- A 600 kg battery, 820 long, stands in a sheet-steel tray on two cross bars. One of these runs along each side of the tray, anchors the hold-down rods and stiffens the tray where it overhangs.
- Datum: the battery's middle along its length, and the tops of the cross bars.
- Cross bars: 40 wide steel box section, middles at −155 and +285.
- Rods: M10, upright, at −230 and +230, each pulled up with 10 kN.
- The tray's side rim is 40 high. A partition stands 39 mm from it.
- The rods may be renewed; the rest stays in the vehicle for good.
- Yearly need: 20.

Only 39 mm is free beside the tray, so the stiffness has to come from height. I set S235 flat bar of 30 × 50 on edge, sawn to the battery's 820 mm, and leave 9 mm to the partition.

- It is welded to both cross bars and along the tray's rim, so it also carries the tray's overhang of 241 mm beyond the front bar.
- The front rod pulls 75 mm ahead of the bar's middle. If the tray helped with nothing, 10 kN × 75 = 750 N m would give 60 MPa on 30 × 50.
- The rods screw into blind M10 holes from above, 20 mm deep, twice their diameter. A rod can be renewed without reaching underneath.
- The drilled holes end 24 mm above the bottom, so the lower part of the bar stays whole.

CAD program (CadQuery, mm):

```python
"""Clamp pad. It is welded to both cross bars and along the tray's rim, and so carries the tray's overhang too."""

import cadquery as cq

BATTERY = (520, 820, 590)
CLAMP_PAD = (30, BATTERY[1], 50)
CLAMP_YS = (-230, 230)
CLAMP_THREAD = 20

mouths = [(0, y) for y in CLAMP_YS]
pad = (
    cq.Workplane("XY")
    .box(*CLAMP_PAD, centered=(True, True, False))
    .faces(">Z")
    .workplane(origin=(0, 0, 0))
    .pushPoints(mouths)
    .hole(10, CLAMP_THREAD + 3)
    .faces(">Z")
    .workplane(origin=(0, 0, 0))
    .pushPoints(mouths)
    .hole(8.5, CLAMP_THREAD + 6)
)

result = pad
```
